An intermediate gear shaft has to be clamped anywhere along a slot in a steel arm. I need the bolt that does it.

Measure from the gearbox wall. The arm lies from 10 to 25 mm and its slot is 16.5 mm wide. In front of it the bolt passes through a flanged bush, bore 16.25 mm, up to 72.1 mm, then a 4 mm washer and a thin M16 nut 8 mm high. A door closes at 91 mm. Behind the arm there is only the 10 mm gap to the wall, and the bolt must slide there without touching.

Gears push on the bush with up to 1 kN, about 50 mm from the wall; the bush's flange is 40 mm in diameter. Four per machine, 160 a year.

The clamp must stop the bush from tipping and slipping. Tipping is 1 kN × 25 mm over the flange's 20 mm radius, so 1.25 kN of preload. Slipping needs more: 1 kN / 0.15 = 6.7 kN. An M16 thread in C45 gives that easily, and a 16 mm shank fits both slot and bush.

The gap behind the arm sets the head: 30 mm across but only 7 mm thick, which leaves 3 mm to the wall. Two flats 24 mm apart give a thin spanner a hold while the nut is tightened.

The shank ends at 88 mm, 4 mm past the nut and 3 mm short of the door. Its last 22 mm is threaded. I turn it from bar and mill the flats.

The model, in CadQuery:

```python
"""Stud bolt."""

import cadquery as cq

CAP_FLANGE = 10
SHAFT_END = 88

lead = 1
start = CAP_FLANGE - 7

# A shaft from z = start; lead chamfers both ends.
bolt = (
    cq.Workplane("XZ")
    .polyline([
        (0, start),
        (30 / 2 - lead, start),
        (30 / 2, start + lead),
        (30 / 2, CAP_FLANGE),
        (16 / 2, CAP_FLANGE),
        (16 / 2, SHAFT_END - lead),
        (16 / 2 - lead, SHAFT_END),
        (0, SHAFT_END),
    ])
    .close()
    .revolve(360, (0, 0, 0), (0, 1, 0))
)

flats = (
    cq.Workplane("XY")
    .pushPoints([(0, side * 13.5) for side in (-1, 1)])
    .rect(30, 3)
    .extrude(CAP_FLANGE)
)

result = bolt.cut(flats)
```
